- Holds the outer end of a wing's spar in place while foam is poured and rises round it. In flight the foam carries the load.
- It stands 1,320 mm out from the root; the spar ends at 1,337 mm.
- Datum: y aft from the spar's axis line, z up from the chord plane.
- Spar: a 16 mm tube at y = 0, z = 7. It must be able to slide lengthwise later, as the wing warms and cools, so it is waxed before the foam is poured.
- Skins: 0.8 mm thick. The outer section here has a chord of about 189 mm, starts at y = -38, is about 14% (26 mm) thick and has 4% camber.
- A glass tape covers the inside of the leading edge for 12 mm.
- A pouring lance comes in from the tip and needs a 14 mm way at y = 26, z = 7.
- A 5 mm cable tube crosses at y = 43, z = 8.7.
- Foam and air must get past to the tip. 120 a year, two per aircraft.

This rib is a locating piece, so it should block as little of the wing as it can. It is cut by laser from 3 mm plywood, which bonds to skins and foam alike, and is sealed.

A full rib would trap air and starve the tip of foam. I end it at y = 52 and leave the section behind it open. In front it starts 14 mm behind the leading edge, which clears the tape by 2 mm. What remains is about 76 mm long, just enough to hold three holes in a row.

The spar's hole is 16.2 mm, so the tube is centred but not gripped. Its wax keeps the foam from bonding to it, so it can slide. The lance gets its 14 mm, and the cable tube 5.3 mm.

Top and bottom follow the skins with 0.12 mm for glue. The outline is taken at the outboard face, where the wing is thinner, so the rib never pushes the skins apart.

CAD program (FreeCAD, mm):

```python
"""Wing rib B. Short, so that foam and air pass behind it."""

import math
import FreeCAD as App
import Part
from FreeCAD import Vector

UP, DOWN = 1, -1
BOND = 0.12  # glue line
SLIP = 0.3  # play of the cable tube in its hole
PLY = 3

# The wing panel: x runs out from its root face, y aft, z up from its chord plane.
SPAN = 1456  # of the skins
ROOT = (-88, 230)  # leading and trailing edge
END = (-33, 143)
THICK = 0.13
CAMBER = 0.04
SPAR = (16, 0, 7)  # outside diameter, y and z of the main tube

SKIN = 0.8
NOSE_TAPE = 12
EDGE, STRAIGHT = 1.3, 0.7  # half thickness of the trailing edge; the section runs straight from this share of the chord
RIB_B = 1320
LANCE, RIB_B_END = (14, 26, 7), 52  # diameter, y and z of the pouring lance's way from the tip to the first rib


def edges_at(s):
    return [a + (b - a) * s / SPAN for a, b in zip(ROOT, END)]


def ordinate(u, side):
    """After a NACA four-digit section, as a share of the chord."""
    v = 1.06 * u
    half = 5 * THICK * (0.2969 * math.sqrt(v) - 0.126 * v - 0.3516 * v ** 2 + 0.2843 * v ** 3 - 0.1015 * v ** 4)
    return half + side * CAMBER * (1 - ((v - 0.4) / (0.4 if v < 0.4 else 0.6)) ** 2)


def foil(lead, chord, side, inset, z):
    """One side of a section, lying flat at height z: the curve from the leading edge to where it runs straight."""
    def curve(u):
        return Vector(u * chord, chord * ordinate(u, side) + EDGE * (1 - (1 - u / STRAIGHT) ** 2), 0)

    points = [Vector(inset, 0, 0)]
    for k in range(1, 15):
        u = STRAIGHT * (k / 14) ** 2
        along = (curve(u * 1.001) - curve(u * 0.999)).normalize()
        points.append(curve(u) + Vector(along.y, -along.x, 0) * inset)
    return [Vector(lead + p.x, side * p.y, z) for p in points]


def spline(points):
    curve = Part.BSplineCurve()
    curve.interpolate(Points=points, Parameters=[float(i) for i in range(len(points))])
    return curve.toShape()


def rib(s, thick, inset, holes, nose, end):
    """The rib from station s outward, lying flat, with holes (d, y, z)."""
    lead, trail = edges_at(s + thick)
    upper, lower = [foil(lead, trail - lead, side, inset, -thick / 2) for side in (UP, DOWN)]
    outline = Part.Wire([spline(lower), Part.makeLine(lower[-1], upper[-1]), spline(upper)])
    part = Part.Face(outline).extrude(Vector(0, 0, thick))

    front = edges_at(s)[0] + nose
    part = part.common(Part.makeBox(end - front, 100, 2 * thick, Vector(front, -50, -thick)))
    return part.cut([Part.makeCylinder(d / 2, 2 * thick, Vector(y, z, -thick)) for d, y, z in holes])


# A tube that keeps the lamp lead's way open through the foam: diameter, start and end
LAMP_DUCT = (5, (909, 64.7, 14), (SPAN - 4, 36.2, 7))

duct_d, (s0, *start), (s1, *end) = LAMP_DUCT
lamp = [a + (b - a) * (RIB_B + PLY / 2 - s0) / (s1 - s0) for a, b in zip(start, end)]

spar_d, spar_y, spar_z = SPAR
holes = [(spar_d + 0.2, spar_y, spar_z), LANCE, (duct_d + SLIP, *lamp)]

result = rib(RIB_B, PLY, SKIN + BOND, holes, nose=NOSE_TAPE + 2, end=RIB_B_END)
Part.show(result)
```
